On a spraying drone's landing gear, each leg ends in a level 20 mm tube that butts against the skid, also a 20 mm tube. A dowel glued into the leg slides into the skid and takes the bending. What is missing is the clamp that keeps the two from pulling apart, and that lets a crew change a skid.

Design it as two equal halves; I need 4,000 of them a year, for four joints per machine. Datum: the joint, on the tubes' axis. The ground is 19 mm below the axis, and 3 mm closer when the machine is full, because foam sleeves carry it. The leg's sleeve begins 15 mm from the joint. The clamp must never touch the ground.

The legs rake by 27°, so a landing at three times full weight pulls the joint apart with about 190 N. Mud, water and chemicals reach it.

The clamp has to grip without marking the tube or rusting, and there are thousands of it, so it is moulded in glass-filled nylon. Making both halves the same needs one open-and-shut mould; the second half is the first turned over.

Each half is a shell with a 2.8 mm wall, 28 mm long, so it holds 14 mm of each tube and ends 1 mm short of the foam. Its outside lies 12.8 mm from the axis. That leaves 6.2 mm to the ground, or 3.2 mm with the full machine standing on the foam. A landing at three times full weight squeezes the foam further. In proportion that would be 3 x 3 = 9 mm, which is all the foam there is under the tube. It stiffens before that, but not surely within 6.2 mm, so on this foam the clamp can strike the ground: it lacks up to 2.8 mm. A thinner shell can't make that up, as 2.8 mm is its whole wall. The sleeves' designer is therefore asked for a firmer foam in the same size. Such a landing puts 190 / tan 27° = 373 N on each sleeve, and under that it may give at most 4.5 mm, which leaves 6.2 - 4.5 = 1.7 mm under the clamp. The clamp relies on this foam, so it goes onto a machine only together with the firmer sleeves.

The ears stand level, at the sides, where the screws stay off the ground. They take M3 screws 14.3 mm from the axis. Each half stops 0.4 mm short of the middle, so the 0.8 mm gap lets the screws squeeze the tubes and not the ears. At 1 kN a screw, each tube gets 1 kN from each half; with friction of 0.2 that holds 2 x 1,000 x 0.2 = 400 N, twice the pull.

The model, in CadQuery:

```python
"""Skid clamp half."""

from math import radians, tan
import cadquery as cq

CLEAR = {3: 3.4, 4: 4.5, 5: 5.5, 6: 6.6, 8: 9}
LEG_D = 20
TEE_WALL = 2.8
SPLIT = 0.4
SKID_CLAMP_L, SKID_SCREW, SKID_SEAT = 28, 14.3, 9


def half_shell(d, length, wall):
    """The upper half of a cylinder that lies in the split, with drafted ends."""
    upper = (
        cq.Workplane("XY", origin=(0, 0, SPLIT))
        .rect(length, 2 * d)
        .extrude(d - SPLIT, taper=2)
    )
    return (
        cq.Workplane("YZ")
        .circle(d / 2 + wall)
        .extrude(length / 2, both=True)
        .intersect(upper)
    )


lug_outline = cq.Sketch().rect(8, 2 * (SKID_SCREW + 4)).vertices().fillet(3.9)
lugs = (
    cq.Workplane("XY", origin=(0, 0, SPLIT))
    .placeSketch(lug_outline)
    .extrude(SKID_SEAT - SPLIT, taper=2)
)

bore = cq.Workplane("YZ").circle(LEG_D / 2).extrude(SKID_CLAMP_L / 2, both=True)

# the screw holes narrow toward the seat
screw_holes = (
    cq.Workplane("XY")
    .pushPoints([(0, SKID_SCREW), (0, -SKID_SCREW)])
    .circle(CLEAR[3] / 2 + SKID_SEAT * tan(radians(0.6)))
    .extrude(SKID_SEAT, taper=0.6)
)

result = (
    half_shell(LEG_D, SKID_CLAMP_L, TEE_WALL)
    .union(lugs)
    .cut(bore)
    .cut(screw_holes)
)
```
